This is the right-hand wall of a small ROV's frame, and also its runner and bumper. We need 25 a year. Datum: inner face; y aft from mid-length, z up from the ground.

- Deck edge, 8 mm thick, centred on z 230: M4 threads at y -160, -112, 60, 158, 212; tenons 36 x 8 x 4 at y -65 and 110.
- Floor flange: M4 at z 17.5, y -160, -70, 50, 190.
- 16 mm cross bars, M5 threads: y ±229, z 18.
- Aft thruster: four M3 on 19 mm square at y 206, z 170; 59 N.
- Sonar bar: M4 at y 56 and 206, z 122; it looks out over y 77 to 185. Sonar bottle, 0.62 kg: same y, z 84.
- A 95 mm duct draws water through at y -60, z 146.

Protect everything between y -245 and 246, up to z 334. Salt water, -5 to 45 °C. It shouldn't add weight in water.

HDPE is slightly lighter than water, doesn't corrode and slides over concrete, so it suits a runner. The plate is routed from 12 mm sheet. At 494 x 335 mm it stands just proud of everything it protects.

Two large windows leave three posts. The front window, 183 x 180 mm, feeds the sideways duct. The rear one runs from y 66 to 186, so the sonar bar looks out freely while its screws sit in the posts on either side. The aft post is 40 mm wide and takes the thruster's screws.

Counterbores 3.8 mm deep sink the screw heads, so nothing snags. HDPE grows more with heat than the aluminium deck and floor. Between 20 °C and either end of the range, HDPE at 0.18 mm/m per degree moves 0.73 mm more than aluminium at 0.023, over the 186 mm from the middle of the deck's row of screws to its ends. A 5 mm hole would allow an M4 screw only 0.5 mm either way, so the M4 holes are 6 mm and allow 1 mm. Their counterbores are 11 mm, so that the 9 mm washers under the heads can shift as far. Shallow slots take the deck's tenons, and 2.5 mm sockets locate the cross bars, so the screws don't have to position the frame. Outer edges are rounded to 3 mm.

The part in build123d (millimetres):

```python
"""Right side plate, drawn flat: x runs aft, y up from the ground, and z outward from the inner face."""

import math
from build123d import *

CLEAR = {2: 2.4, 2.5: 2.9, 3: 3.4, 4: 4.5, 5: 5.5, 6: 6.6}
EDGE = 0.5  # broken edges and lead-ins
HEIGHT = 335
LENGTH = 494
PLATE_T, PLATE_ROUND = 12, 3
END_Y = LENGTH / 2
FRONT_POST, MIDDLE_POST = (-175, -148), (35, 66)
REAR_POST = (186, 226)
SILL_Z, LINTEL_Z, WINDOW_R = 30, 210, 20
PLATE_OUTLINE = [  # y, z, corner radius
    (-END_Y, 0, 15), (-END_Y, 31, 16), (FRONT_POST[0], 52, 22), (FRONT_POST[0], 192, 22), (-END_Y, 231, 20), (-END_Y, 254, 30), (-229, HEIGHT, 48),
    (229, HEIGHT, 48), (END_Y, 254, 30), (END_Y, 222, 20), (REAR_POST[1], 200, 22), (REAR_POST[1], 52, 22), (END_Y, 31, 16), (END_Y, 0, 15)]
SEAT_DEPTH = 3.8  # counterbores that sink the screw heads
SEAT_D = {3: 8, 4: 11, 5: 11}  # at M4, the 9 mm washers can shift with their screws
PLATE_HOLE = {3: CLEAR[3], 4: 6, 5: CLEAR[5]}  # coarse for M4: the plates grow more with heat than deck and floor
BAR_D = 16
BAR_Y = 229
BAR_Z = 18
BAR_SOCKET = 2.5
ROD_Y = -112
DECK_Z, DECK_T = 226, 8
DECK_SCREWS_Y = (-160, ROD_Y, 60, 158, 212)
TABS_Y, TAB_L, TAB_DEPTH = (-65, 110), 36, 4  # tenons that locate the deck
FLOOR_SCREW_Z, FLOOR_SCREWS_Y = 17.5, (-160, -70, 50, 190)
PAD_PITCH = 19
AFT_Y, AFT_Z = sum(REAR_POST) / 2, 170  # level with the centre of drag
SCAN_Y = 131
SCAN_PITCH = 150
BOTTLE_Z = 84
TRANSDUCER_Z = 122
SIDES = (-1, 1)


def corner(before, at, after, radius):
    """Start, middle and end of the arc that rounds a corner."""
    a, b = (before - at).normalized(), (after - at).normalized()
    half = math.radians(a.get_angle(b)) / 2
    reach = radius / math.tan(half)
    return at + a * reach, at + (a + b).normalized() * (radius / math.sin(half) - radius), at + b * reach


def outline(points):
    """A face from corners (u, v) or (u, v, radius)."""
    spots = [Vector(*p[:2]) for p in points]
    arcs = [corner(spots[k - 1], spots[k], spots[(k + 1) % len(spots)], p[2]) if len(p) > 2 and p[2] else (spots[k],) for k, p in enumerate(points)]
    with BuildSketch() as face:
        with BuildLine():
            for last, arc in zip(arcs[-1:] + arcs, arcs):
                if (arc[0] - last[-1]).length > 1e-6:
                    Line(last[-1], arc[0])
                if len(arc) == 3:
                    ThreePointArc(*arc)
        make_face()
    return face.sketch


def facing(at, way):
    """A place whose z points along way: out of a hole, or to a screw's head."""
    return Location(Plane(at, z_dir=way))


def grid(dx, dy, x=0, y=0):
    return [(x + i * dx / 2, y + j * dy / 2) for i in SIDES for j in SIDES]


def plate_windows():
    return [outline([(a, SILL_Z, WINDOW_R), (b, SILL_Z, WINDOW_R), (b, LINTEL_Z, WINDOW_R), (a, LINTEL_Z, WINDOW_R)])
            for a, b in ((FRONT_POST[1], MIDDLE_POST[0]), (MIDDLE_POST[1], REAR_POST[0]))]


DECK_HOLES = [(y, DECK_Z + DECK_T / 2) for y in DECK_SCREWS_Y]
FLOOR_HOLES = [(y, FLOOR_SCREW_Z) for y in FLOOR_SCREWS_Y]
TRANSDUCER_HOLES, BOTTLE_HOLES = ([(SCAN_Y + s * SCAN_PITCH / 2, z) for s in SIDES] for z in (TRANSDUCER_Z, BOTTLE_Z))
BAR_HOLES = [(s * BAR_Y, BAR_Z) for s in SIDES]
AFT_HOLES = grid(PAD_PITCH, PAD_PITCH, AFT_Y, AFT_Z)
MORTISE = (TAB_L + DECK_T + 1.5, DECK_T + 0.5, TAB_DEPTH + 0.5)
BAR_SEAT_D = BAR_D + 0.2


def plate_screws(side):
    """Sunk screws of a side plate, by thread; the right plate also carries the side-scan's bottle."""
    return {3: AFT_HOLES, 4: DECK_HOLES + FLOOR_HOLES + TRANSDUCER_HOLES + (BOTTLE_HOLES if side > 0 else []), 5: BAR_HOLES}


def mortises():
    with BuildSketch() as slots, Locations(*[(y, DECK_Z + DECK_T / 2) for y in TABS_Y]):
        SlotOverall(*MORTISE[:2])
    return slots.sketch


def bar_seats():
    with BuildSketch() as seats, Locations(*BAR_HOLES):
        Circle(BAR_SEAT_D / 2)
    return seats.sketch


side = 1

with BuildPart() as plate:
    extrude(outline(PLATE_OUTLINE), PLATE_T, dir=(0, 0, side))
    for window in plate_windows():
        extrude(window, PLATE_T, dir=(0, 0, side), mode=Mode.SUBTRACT)
    fillet([e for f in plate.faces().filter_by(Plane.XY) for e in f.outer_wire().edges()], PLATE_ROUND)
    for d, holes in plate_screws(side).items():
        with Locations(*[facing((*p, side * PLATE_T), (0, 0, side)) for p in holes]):
            CounterBoreHole(PLATE_HOLE[d] / 2, SEAT_D[d] / 2, SEAT_DEPTH)
    extrude(mortises(), MORTISE[2], dir=(0, 0, side), mode=Mode.SUBTRACT)
    extrude(bar_seats(), BAR_SOCKET, dir=(0, 0, side), mode=Mode.SUBTRACT)
    inner = plate.faces().filter_by(Plane.XY).sort_by(Axis.Z)[::side][0]
    chamfer([e for wire in inner.inner_wires() if BAR_D < wire.bounding_box().size.X < 2 * TAB_L for e in wire.edges()], EDGE)

result = plate.part
```
